A wafer robot's arm stands on a lifting cage: a disc on top, a plate below, and four columns between them. Two columns are 10 mm steel guide rods; this part is each of the other two.

- Disc and plate are 6 mm thick and 122 mm apart, with countersunk holes for M6 on each column's axis.
- The columns stand on 140 x 150 mm, with the posts 150 mm from the rods.
- The wafer is held 318 mm from the arm's axis and must stay level: posts and rods may tilt it by 0.1 mm there.
- A hand leaning on the arm brings 8 N m into the disc. A jammed lift pushes the cage with 362 N.
- Room round the post's axis: the deck's opening leaves 14 mm, and a turning carriage 15 mm.
- Clean air, 18 to 28 °C.
- Two arms a robot and 60 robots a year make 240 posts.

The posts only hold disc and plate apart and parallel; guiding is left to the rods. So they can be drawn 6061-T6 bar, faced on the lathe, tapped M6 at both ends and anodised.

Length matters most. If posts and rods differ by 0.05 mm, the disc tilts by 0.05 over 150 mm, and the wafer moves 0.05 x 318 / 150 = 0.1 mm. Each post is therefore faced to the same 122 mm as the rods.

The diameter is 20 mm, which leaves 4 mm to the deck's opening. Bending stiffness goes with the fourth power of diameter: 16 times that of a 10 mm bar, and still about five times that of the steel rod after aluminium's lower modulus. The wide end faces also seat the disc and plate squarely.

All 362 N of a jammed lift on one post would give 362 / 286 mm² = 1.3 MPa at its threads. The threads are 15 mm deep, and the end edges have 0.3 mm chamfers.

The part in OpenSCAD (millimetres):

```openscad
// Post.

$fn = 96;

CHAMFER = 0.3;  // on turned corners
POST_D = 20;
COLUMN_TAPPED = 15;
SLAB = 6;
CAGE_Z = 106;
CAGE_TOP = CAGE_Z + SLAB;
DISC_Z = 234;
COLUMN_LENGTH = DISC_Z - CAGE_TOP;
eps = 0.01;

// A bar with both ends chamfered.
module turned(d, length, edge = CHAMFER) {
    r = d / 2;
    rotate_extrude()
        polygon([
            [0, 0], [r - edge, 0], [r, edge],
            [r, length - edge], [r - edge, length], [0, length]
        ]);
}

module post(d, length, tapped) {
    difference() {
        turned(d, length);
        for (z = [-eps, length - tapped])
            translate([0, 0, z])
                cylinder(d = 6, h = tapped + eps);
    }
}

post(POST_D, COLUMN_LENGTH, COLUMN_TAPPED);
```
